Two round cables, 7.5 mm thick and 8.6 mm apart between centres, leave the end cap of a splash-proof actuator side by side. The boot seals them to the cap and eases their bend.

The datum is the cap's outer face. The wall behind it is 2 mm thick and has an oblong hole, 19.4 x 11 mm at its inner edge and slightly wider outside. A metal clamp inside the cap grips the cables and takes their pull; its face lies 2.9 mm from the wall's inner side and may press on the boot. Outside there is room for 30 mm.

The boot is fitted to the cap before the cables are drawn through. Expect water, oil and grease, at 0 to 40 °C. We build 2,000 actuators a year with one boot each.

Oil and grease point to NBR, pressed in a mould round two pins that form the cable bores. The bores are 7.1 mm and grip the 7.5 mm sheaths; 1.5 mm of rubber stays between them.

The neck fills the 2 mm wall and is 20.2 x 11.8 mm, so the hole's inner edge squeezes it by 0.4 mm on every side. Behind it a flange of 23 x 14 mm, 3.5 mm thick, keeps the boot from being drawn out. The clamp leaves it 2.9 mm and so presses it to the wall by 0.6 mm, a second seal.

Outside, the boot is 24 mm long and tapers from 22.6 x 14.6 to 20 x 11.5 mm, so it gives more easily towards its end. Four grooves, 0.9 mm wide and 0.6 mm deep, ring it. It goes in empty, because with cables inside it could not fold through the hole.

The part in FreeCAD (millimetres):

```python
"""Cable boot."""

import FreeCAD as App
import Part
from FreeCAD import Vector

CAP_WALL = 2
BOOT_L = 24
BOOT_ROOT = (22.6, 14.6)
BOOT_TIP = (20, 11.5)
BOOT_HOLE = (19.4, 11)
BOOT_FLANGE = (23, 14, 3.5)
BOOT_SQUEEZE = 0.4
BOOT_GROOVES, BOOT_GROOVE, BOOT_PIN, BOOT_PIN_Z = (6, 10.5, 14.5, 18), (0.9, 0.6), 1.5, 21
CABLE_X = 4.3
BOOT_BORE = 7.1


def pair(x, y):
    return [(x, y), (-x, y)]


def oblong(size, z, grow=0):
    r = size[1] / 2 + grow
    x = (size[0] - size[1]) / 2
    return Part.Wire([
        Part.LineSegment(Vector(-x, -r, z), Vector(x, -r, z)).toShape(),
        Part.Arc(Vector(x, -r, z), Vector(x + r, 0, z), Vector(x, r, z)).toShape(),
        Part.LineSegment(Vector(x, r, z), Vector(-x, r, z)).toShape(),
        Part.Arc(Vector(-x, r, z), Vector(-x - r, 0, z), Vector(-x, -r, z)).toShape(),
    ])


def boot_size(z):
    return [a + (b - a) * z / BOOT_L for a, b in zip(BOOT_ROOT, BOOT_TIP)]


def boot_skin():
    width, depth = BOOT_GROOVE
    skin = Part.makeLoft([oblong(BOOT_ROOT, 0), oblong(BOOT_TIP, BOOT_L)], True, True)
    for z in BOOT_GROOVES:
        outside = Part.Face(oblong(BOOT_FLANGE, z)).extrude(Vector(0, 0, width))
        core = Part.Face(oblong([size - 2 * depth for size in boot_size(z)], z)).extrude(Vector(0, 0, width))
        skin = skin.cut(outside.cut(core))
    neck = Part.Face(oblong(BOOT_HOLE, -CAP_WALL, BOOT_SQUEEZE)).extrude(Vector(0, 0, CAP_WALL))
    flange = Part.Face(oblong(BOOT_FLANGE, -CAP_WALL)).extrude(Vector(0, 0, -BOOT_FLANGE[2]))
    return skin.fuse(neck).fuse(flange)


boot = boot_skin()
bottom = -CAP_WALL - BOOT_FLANGE[2]
for x, y in pair(CABLE_X, 0):
    boot = boot.cut(Part.makeCylinder(BOOT_BORE / 2, BOOT_L - bottom + 2, Vector(x, y, bottom - 1)))
for x, _ in pair(CABLE_X, 0):  # two dimples in the outside, left by small pins in the mould, not by those that form the bores
    start = Vector(x, boot_size(BOOT_PIN_Z)[1] / 2 - 1, BOOT_PIN_Z)
    boot = boot.cut(Part.makeCylinder(BOOT_PIN / 2, 2, start, Vector(0, 1, 0)))

result = boot
Part.show(result)
```
